- Ties the footrest of a rowing machine back to the post that carries the chest pad.
- Datum: the post's vertical front face, 50.8 mm wide, on the machine's centreline; heights are from the floor.
- The footrest is a cross beam. Its face toward the user is 101.6 mm wide and slopes at 50° to the floor. The centre of that face is 160 mm ahead of the datum and 120 mm up.
- The beam's lower edge is also fixed to the spine, whose top is 51 mm up.
- Both feet pushing at the top of the footrest pull on this part with 4.5 kN. One foot alone bends it sideways with up to 290 Nm.
- Indoor gym, with sweat and cleaning fluid.
- 100 a year.

The part joins two flat steel faces that are not parallel, so a sawn tube with a different bevel at each end does it without brackets. It is mild steel, welded all round and powder coated with the frame.

I choose 88.9 × 50.8 × 3.175 mm tube, standing on edge. Its width matches the post. Falling 18° toward the beam, it meets the sloping face with a 22° cut, which is 88.9 / cos 22° = 96 mm long and fits on the 101.6 mm face. A 101.6 mm tube would need 110 mm and hang over.

The length along the axis is 168 mm. The pull gives 4,500 / 831 = 5 MPa. The sideways moment, if this part took all of it, gives 290,000 / 14,100 = 21 MPa. Strength is ample; the joint faces set the section.

CAD program (CadQuery, mm):

```python
"""Footrest arm.

The origin is on the tube's axis at the post's front face, 173 mm above the floor.
x runs along the tube, which falls 18° toward the beam in the machine.
CHEST_X (the post's middle) and REST_X (the centre of the beam's face) are
measured level from the spine's rear end.
"""

import cadquery as cq
from math import cos, radians, tan

WIDE, THIN, WALL, CORNER = 101.6, 50.8, 3.175, 4.5  # frame tube
CHEST_X = 520
REST_X = 731
REST_SLOPE = 50
REST_ARM_SLOPE = -18


def cosd(angle):
    return cos(radians(angle))


def tand(angle):
    return tan(radians(angle))


REST_ARM_L = (REST_X - CHEST_X - WIDE / 2) / cosd(REST_ARM_SLOPE)

wide, high, wall, corner = THIN, 88.9, WALL, CORNER
start, end = REST_ARM_SLOPE, 90 - REST_SLOPE + REST_ARM_SLOPE


def bar(width, height, radius):
    return (
        cq.Workplane("YZ")
        .workplane(offset=-high)
        .rect(width, height)
        .extrude(REST_ARM_L + 2 * high)
        .edges("|X")
        .fillet(radius)
    )


tube = bar(wide, high, corner).cut(bar(wide - 2 * wall, high - 2 * wall, corner - wall))

# side view between the two mitred ends
mitres = (
    cq.Workplane("XZ")
    .polyline(
        [
            (-high * tand(start), -high),
            (REST_ARM_L - high * tand(end), -high),
            (REST_ARM_L + high * tand(end), high),
            (high * tand(start), high),
        ]
    )
    .close()
    .extrude(wide, both=True)
)

result = tube.intersect(mitres)
```
